Two parallel rods carry both jaws of a small gripper; you're designing the rod. Take the gripper's centre plane as datum.

The rod is held in an aluminium tongue that reaches 6 mm to each side of the plane, through a 6 H7 bore. On each side a greased brass bush, 6 mm bore, slides along it. The bush covers 6.5 to 25 mm from the plane with the jaw shut, and 10.5 to 29 mm with it open. It must never run off the end.

A finger gripping alone bends each rod with up to 8.9 N·m at the tongue's face. The gripper may be 70 mm across. Service is indoors and dry, with greasing every 1.5 million cycles or more. Make 1,000 a year.

The rod must resist bending and wear under a sliding bush, so it is bearing steel 100Cr6: a length of bar, faced and chamfered, hardened and ground.

It is 60 mm long. After the 0.5 mm end chamfer the full diameter reaches 29.5 mm from the centre plane, just past the open bush at 29 mm.

The running parts are 5.94 mm, to slide freely in the bushes. At the tongue's face the bending stress is 8,900 / (π × 5.94³/32) = 432 MPa, well within what this steel carries when hard.

The middle 12 mm is 6.02 mm and is pressed into the tongue, so no screw or adhesive is needed. Because the ends are smaller than the 6 mm bore, one end slides through freely and only the seat is pressed.

The part in OpenSCAD (millimetres):

```openscad
// Guide rod.

$fn = 96;

PLAY = 0.06;  // off the rod's running parts; pressing the bushes into the jaws takes up 0.02 of it
GUIDE_PRESS = 0.02;
LEAD = 0.5;  // lead-in of rods and bushes
TONGUE_W = 12;
GUIDE_D = 6;
GUIDE_L = 60;

module chamfered_rod(r, l, c) {
    rotate_extrude()
        polygon([
            [0, -l / 2],
            [r - c, -l / 2],
            [r, -l / 2 + c],
            [r, l / 2 - c],
            [r - c, l / 2],
            [0, l / 2]
        ]);
}

union() {
    chamfered_rod((GUIDE_D - PLAY) / 2, GUIDE_L, LEAD);
    cylinder(r = (GUIDE_D + GUIDE_PRESS) / 2, h = TONGUE_W, center = true);  // press seat in the tongue
}
```
